A towing robot's two rear castors hang on a beam that rocks about a lengthwise pin. Two upright webs, one on each side of the pin, tie its supports to the floor plate and limit the rocking.

Measured from the floor plate's top and, rearward, from the bulkhead that the web is welded to:
- The web's inner face lies 74 mm from the rocking axis, which is 100 mm up.
- Two cross plates join its inner face at 11.4 to 17.4 mm and 124.6 to 130.6 mm, up to 67 mm high.
- The 3 mm floor has slots of 30.25 × 3.25 mm centred at 53 and 173 mm, and ends at 233 mm.
- The beam's flat underside lies 26 mm below the axis, from 22 to 120 mm. It must stop at 2° each way.
- Stop load: 445 N. The castors carry 220 N, and push about 205 N lengthwise at a sill.
- 80 a year, indoors.

The top edge is the stop, so its height follows from the rocking. At 2° the beam's underside above the web's outer face lies at 100 − 26/cos 2° − 77 × tan 2° = 71.3 mm. I cut the edge there, and no separate stop is needed.

S235 sheet of 3 mm, laser-cut, is stiff enough on edge and welds easily to the floor. Two 30 mm tabs drop into the floor's slots, so the web stands in place before welding.

The full height runs about 133 mm back, just past the second cross plate. Behind that the web only stiffens the floor, so it slopes down to 15 mm at its end, 213 mm from the bulkhead. A window of 70 × 36 mm with 12 mm corners lies between the cross plates. It leaves 19 mm of steel under the stop edge and 16 mm above the floor.

The model, in FreeCAD:

```python
"""Rear web, lying flat.

x runs rearward from the robot's middle, so the bulkhead's face is at x = 187; y runs up from the floor plate's top.
"""

import math
import FreeCAD as App
import Part
from FreeCAD import Vector

SKIRT_Z = 21
SKIRT_T = 2
STEEL = 3
FLOOR_Z = SKIRT_Z + SKIRT_T
FLOOR_TOP = FLOOR_Z + STEEL
BAY_WALL_X = (-91, 187)
WEB_TABS = (240, 360)
TAB = 30
WEB_WINDOW, WEB_WINDOW_Z = (224, 294), (16, 52)
CASTOR_X = 258
CASTOR_H = 100
ROCKER_Z, ROCK = 126, 2
SLEEVE_L = 104
ROCKER_PLAY = 0.6
CHEEK_X = SLEEVE_L / 2 + 1 + ROCKER_PLAY  # inner faces, from the castors' axis
WEB_Y, WEB_END = 74, 400
WEB_H = ROCKER_Z - (ROCKER_Z - CASTOR_H) / math.cos(math.radians(ROCK)) - (WEB_Y + STEEL) * math.tan(math.radians(ROCK)) - FLOOR_TOP  # the rocker's stop


def outline(points):
    """A flat plate with its outline through corners (x, y) or (x, y, radius), counterclockwise."""
    corners = [Vector(p[0], p[1], 0) for p in points]
    flat = Part.Face(Part.makePolygon(corners + corners[:1])).extrude(Vector(0, 0, STEEL))
    for x, y, *radius in points:
        if radius:
            middle = Vector(x, y, STEEL / 2)
            edge = min(flat.Edges, key=lambda e: e.CenterOfMass.distanceToPoint(middle))
            flat = flat.makeFillet(radius[0], [edge])
    return flat


def window(xs, ys, radius):
    return outline([(xs[0], ys[0], radius), (xs[1], ys[0], radius), (xs[1], ys[1], radius), (xs[0], ys[1], radius)])


def tabs(places):
    return [Part.makeBox(TAB, 2 * STEEL, STEEL, Vector(x - TAB / 2, -STEEL, 0)) for x in places]


web = outline([(BAY_WALL_X[1], 0), (WEB_END, 0), (WEB_END, 15, 5), (CASTOR_X + CHEEK_X + 12, WEB_H, 10), (BAY_WALL_X[1], WEB_H)])
web = web.multiFuse(tabs(WEB_TABS)).removeSplitter()
web = web.cut(window(WEB_WINDOW, WEB_WINDOW_Z, 12))

result = web
Part.show(result)
```
